- Keeps gear grease away from the torch cable where it passes through a robot's last joint. The part stands still while gear and flange turn round it.
- Datum: the outer face of a 7 mm aluminium wall with a 45 H7 bore. The tube is fixed there.
- A bevel pinion, bored 50 mm, turns round it from 3.6 mm outward.
- A lip seal for a 45 mm shaft sits in the flange, from 36.5 to 40.5 mm.
- Inside turns a plastic liner, 40 mm in outside diameter. Its shoulder is at 44 mm.
- Speed: up to 100 rev/min. No load except the seal's friction.
- It goes in from the outer side and must seal in the wall.
- 40 pieces a year.

Between a 40 mm liner and a 45 mm seal there is room only for a thin wall. With a bore of 41 the liner runs 0.5 mm clear and 2 mm of metal is left. In C45 that is stiff enough to press in. The seal lip is slow, and at 100 rev/min rubs at 0.24 m/s, but it still wants about 45 HRC under it. C45 as delivered has only about 200 HB and would wear a groove, so the tube is hardened and tempered to 45 to 50 HRC before it is ground. So thin a wall can warp in the quench, and the ground diameters are therefore turned 0.4 mm oversize.

The piece is turned from hollow bar. Its first 7 mm are ground to 45.08 for a press fit in the wall, which fixes and seals it without screws. A collar, 48 across and 2 mm thick, stops it at the wall's face and ends 1.6 mm short of the pinion.

Beyond the collar the outside is ground to 45 for the seal. The tube ends at 43 mm, past the seal and 1 mm short of the liner's shoulder. Its outer edge has a smooth taper of 20 degrees, 2.7 mm long and down to 43 across. The bore's own 0.5 mm chamfer opens it to 42 there, which leaves a rim 0.5 mm wide. With only a 0.5 mm chamfer the end would be 44 across, no smaller than the free seal lip, which could catch on it and be cut as the flange goes on. The taper is polished after grinding, so that no burr is left where it meets the 45; the lip runs further in, at about 38 mm.

CAD program (build123d, mm):

```python
"""J6 cable tube. z points outward along its axis; the wall's outer face, the brief's datum, is at z = 42."""

import math
from collections import defaultdict, namedtuple
from functools import cache
from build123d import *

X = Vector(1, 0, 0)
Y = Vector(0, 1, 0)
CUT = Mode.SUBTRACT
WRIST = 100
PITCH = {3: 0.5, 4: 0.7, 5: 0.8, 6: 1, 8: 1.25, 10: 1.5, 12: 1.75, 16: 2, 20: 2.5}  # ISO 261
LEAD_IN = 0.5
BEARINGS = {"7001": (12, 28, 8), "7903": (17, 30, 7), "30202": (15, 35, 11.75), "6913": (65, 90, 13), "RB5013": (50, 80, 13), "RA7008": (70, 86, 8)}
SHIM = 1
LockNut = namedtuple("LockNut", "thread pitch outer nose length")
LOCK_NUTS = {"J4 lock nut": LockNut(60, 2, 80, 72, 13), "J4 pinion nut": LockNut(17, 1, 28, 21, 5)}
NIP = 0.5  # a shaft or a seat ends this far short of the wheel or ring that is clamped on it
SEALS = dict(J1=(55, 68, 8), J3=(40, 52, 7), J4=(70, 85, 8), J5=(58, 72, 8), J6=(76, 90, 7), Bevel=(45, 52, 4))
O_RING_ROOM = 1.5
Servo = namedtuple("Servo", "flange pilot circle bolt plate stator brake cap cap_d shaft shaft_length key rotor plugs")
SERVOS = {  # lengths of stator, brake and encoder cap, and the sealed IP67 plugs
    "Main": Servo(130, 110, 145, 8, 12, 100, 38, 30, 100, 19, 38, 6, 76, ("M17 6", "M12 8")),
    "Elbow": Servo(90, 80, 100, 6, 10, 88, 34, 26, 72, 14, 32, 5, 48, ("M12 power 6", "M8 6")),
    "Roll": Servo(60, 50, 70, 5, 7, 70, 28, 22, 54, 9, 25, 3, 32, ("push-pull 6", "M8 6")),
    "Wrist": Servo(60, 50, 70, 5, 7, 55, 28, 22, 54, 9, 25, 3, 32, ("M12 power 6", "M8 6")),
}
PILOT_HEIGHT = 3
PILOT_DEPTH = PILOT_HEIGHT + O_RING_ROOM
BACKLASH = 0.06
MATCHED_BACKLASH = 0.007
Gear = namedtuple("Gear", "module teeth width bore key hub hub_length backlash", defaults=(BACKLASH,))
GEARS = {
    "J1 pinion": Gear(2, 20, 18, 19, 6, 34, 14),
    "J1 centre gear": Gear(2, 78, 14, 70, 6, 0, 0),
    "J3 pinion": Gear(1.5, 22, 15, 14, 5, 28, 12),
    "J3 centre gear": Gear(1.5, 78, 12, 55, 6, 0, 0),
    # The shop grinds no flanks, so J4's last stage is cut after all heat treatment, in 42CrMo4 of 30 HRC.
    # Its flanks see 660 MPa at the rated torque and 1060 at the peak, and bear 770 and 1230
    "J4 countershaft": Gear(1.5, 22, 20, 0, 0, 0, 0, MATCHED_BACKLASH),
    "J4 spindle gear": Gear(1.5, 88, 16, 65, 6, 76, 11, MATCHED_BACKLASH),
    "Wrist pinion": Gear(1, 24, 12, 9, 3, 20, 9),
    "Wrist wheel": Gear(1, 36, 10, 12, 4, 18, 6),
}
J1_TUBE, J3_TUBE = (55, 50, 90, 133), (40, 35, 80, 113)  # outside, bore, flange, length
TUBE_FLANGE = 4
CASE_FRONT = 205
J4_CARRIER = 19
J4_PINION_BEARINGS = (11, 25)
J4_REAR_BEARING, J4_FRONT_BEARING, J4_GEAR_X, COUNTER_REAR = 107, 207, 180, 121
SPINDLE_BORE = 52
SPINDLE_FLANGE = 232
FOREARM_ROOT = 244
HEAD_RADIUS = 63
HEAD_TOP = 126
HEAD_ROOM = 104
J5_BEARING_Z, BODY_DISC, BODY_RING, RING_D, J6_BEARING_X = 68, (46, 56), (58, 84), 112, 76
J5_RING_Z = J5_BEARING_Z + BEARINGS["RB5013"][2]
BEVEL_HUB = 34
J6_RING_BACK = 122
J6_RING_HUB = 25
CROSS_SEATS = (16, 19)
CROSS_BEARINGS = (56, 123)
BEVEL_CASE = 136
BEVEL_ROOM = 113
BEVEL_WALL = (35, 42)
ADAPTER = 16
HOLES = defaultdict(list)
HUB_FOOT = BODY_DISC[1] - 2
DISC_FOOT = BODY_DISC[0] - 3
LID = 4
FLANGE_END = J6_BEARING_X + 2 + NIP - WRIST
FRONT = Plane(origin=(0, 0, 0), x_dir=X, z_dir=-Y)  # sketch x, y are the piece's x, z


def outline(plane, points, radius=0):
    with BuildSketch(plane) as sketch:
        Polygon(*points, align=None)
        if radius:
            fillet(sketch.vertices(), radius)
    return sketch.sketch


def spun(points, mode=Mode.ADD):
    """Revolves (radius, z) points about Z."""
    revolve(outline(FRONT, points), Axis.Z, mode=mode)


def chamfered(points):
    """A counter-clockwise lathe profile with a lead-in on each outside corner."""
    out = []
    for before, here, after in zip(points[-1:] + points, points, points[1:] + points[:1]):
        a, b = Vector(*here) - Vector(*before), Vector(*after) - Vector(*here)
        if here[0] > 0 and a.normalized().cross(b.normalized()).Z > 0.99 and min(a.length, b.length) > 2.5 * LEAD_IN:
            out += [tuple(Vector(*here) - a.normalized() * LEAD_IN)[:2], tuple(Vector(*here) + b.normalized() * LEAD_IN)[:2]]
        else:
            out.append(here)
    return out


def tap_drill(size):
    return {8: 6.8, 12: 10.2}.get(size, size - PITCH[size])


@cache
def bit(d, depth, thread, through, sunk_d, sunk, reamed):
    """The room that drill, tap and counterbore leave."""
    core, end = (tap_drill(d) if thread else d) / 2, depth + 0.5 * through
    steps = [(sunk_d / 2, sunk)] * bool(sunk) + [(d / 2, thread)] * bool(thread and not through) + [(d / 2 if through else core, end)]
    points, top = [(0, 0.5)], 0.5
    for radius, deep in steps:
        points += [(radius, top), (radius, -deep)]
        top = -deep
    with BuildPart() as p:
        spun(points + [(0, -end - (not through) * core / math.tan(math.radians(59)))])
    return p.part


def drilled(name):
    """Cuts the holes listed in HOLES; this piece has none."""
    if HOLES[name]:
        add([Plane(h.at, z_dir=h.axis) * bit(*h[2:]) for h in HOLES[name]], mode=CUT)


def stepped(outside, inside=((0, None),)):
    """A lathe profile: outside is the first z and then (diameter, z at its end) in turn; inside likewise, from the same end."""
    start, *steps = outside
    chain = lambda rows: [(d / 2, z) for (d, z1), z0 in zip(rows, [start] + [r[1] for r in rows]) for z in (z0, steps[-1][1] if z1 is None else z1)]
    return chamfered(chain(steps) + chain(inside)[::-1])


def gear_blank(name):
    g = GEARS[name]
    return [0, (g.module * (g.teeth + 2), g.width)] + [(g.hub, g.width + g.hub_length)] * bool(g.hub), [(g.bore, None)]


FIT, PIN_PRESS, RING_PRESS = 0.02, 0.04, 0.01  # a spigot's clearance in its H7 seat; a pin's grip in aluminium; m5 under a bearing
JOURNAL, CROSS_JOURNAL, PINION_JOURNAL = (BEARINGS[kind][0] + RING_PRESS for kind in ("7001", "7903", "30202"))
TUBE_SEAT = SEALS["Bevel"][0] + 2 * PIN_PRESS
SPINDLE_THREAD = (*LOCK_NUTS["J4 lock nut"][:2], J4_REAR_BEARING - 14, J4_REAR_BEARING - 2)  # diameter, pitch, from, to
TURNED = {
    **{name: ([-TUBE_FLANGE, (flange, 0), (d, length)], [(bore, None)]) for name, (d, bore, flange, length) in (("J1 cable tube", J1_TUBE), ("J3 cable tube", J3_TUBE))},
    **{name: gear_blank(name) for name in GEARS},
    "J4 countershaft": ([COUNTER_REAR, (JOURNAL, COUNTER_REAR + 22), (17, J4_GEAR_X - 2), (36, J4_GEAR_X + 18), (17, CASE_FRONT), (JOURNAL, CASE_FRONT + 8)],),
    "J4 spindle": ([SPINDLE_THREAD[2], (SPINDLE_THREAD[0], J4_REAR_BEARING + 1), (65, J4_FRONT_BEARING + 13), (70, SPINDLE_FLANGE), (108, FOREARM_ROOT), (70 - FIT, FOREARM_ROOT + 5)], [(SPINDLE_BORE, None)]),
    "J4 spacer": ([0, (72, J4_GEAR_X - J4_REAR_BEARING - 13)], [(65.2, None)]),
    "J4 pinion carrier": ([0, (80, J4_CARRIER), (SERVOS["Roll"].pilot - FIT, J4_CARRIER + PILOT_HEIGHT), (36, J4_PINION_BEARINGS[1] + 7)],
                          [(SERVOS["Roll"].pilot, PILOT_DEPTH), (30, J4_PINION_BEARINGS[0] + 7), (26, J4_PINION_BEARINGS[1]), (30, None)]),
    "J5 hub": ([HUB_FOOT, (SEALS["J5"][0] - FIT, J5_BEARING_Z), (50, J5_RING_Z + SHIM - NIP)], [(26, CROSS_BEARINGS[0]), (30, None)]),
    "Wrist disc": ([DISC_FOOT, (BEVEL_ROOM - FIT, BODY_DISC[0]), (BEVEL_CASE, BODY_DISC[1])], [(30, HUB_FOOT), (SEALS["J5"][0], None)]),
    "Wrist lid": ([CROSS_BEARINGS[1], (HEAD_ROOM - FIT, HEAD_TOP), (2 * HEAD_RADIUS, HEAD_TOP + LID), (50, CROSS_BEARINGS[1] + 12)],),
    "J6 cross shaft": ([BEVEL_HUB + NIP, (CROSS_SEATS[0], CROSS_BEARINGS[0] + NIP), (CROSS_JOURNAL, CROSS_BEARINGS[0] + 7), (22, J6_RING_BACK - J6_RING_HUB - SHIM),
                        (CROSS_SEATS[1], CROSS_BEARINGS[1] - NIP), (CROSS_JOURNAL, CROSS_BEARINGS[1] + 7 - NIP)],),
    "J6 cable tube": ([BEVEL_WALL[0], (TUBE_SEAT, BEVEL_WALL[1]), (48, BEVEL_WALL[1] + 2), (SEALS["Bevel"][0], BODY_RING[1] + 1)], [(41, None)]),
    "Tool flange": ([FLANGE_END, (70, BODY_RING[1] - WRIST), (SEALS["J6"][0], 0)], [(SEALS["Bevel"][1], FLANGE_END + SEALS["Bevel"][2]), (50, None)]),
    "J6 seal ring": ([0, (RING_D, 12)], [(81, 5), (SEALS["J6"][1], None)]),
    "Torch insulator": ([-3, (100, ADAPTER)], [(SEALS["J6"][0] + 0.1, 0), (53, 2), (50, None)]),
    "Flange liner": ([BEVEL_WALL[0] - 2 - WRIST, (40, -14), (49.9, 0), (52.8, 2)], [(35, None)]),
}
name = "J6 cable tube"  # C45, hardened and tempered to 45 to 50 HRC before it is ground
RIM, END = SEALS["Bevel"][0] / 2, BODY_RING[1] + 1
TAPER = 1 / math.tan(math.radians(20))  # length of the seal lip's lead-in, which is 1 deep

with BuildPart() as p:
    spun(stepped(*TURNED[name]))
    spun([(RIM - 2, END + TAPER), (RIM + 1, END - 2 * TAPER), (RIM + 1, END + TAPER)], CUT)  # the lip slides up this taper
    drilled(name)

result = p.part
```
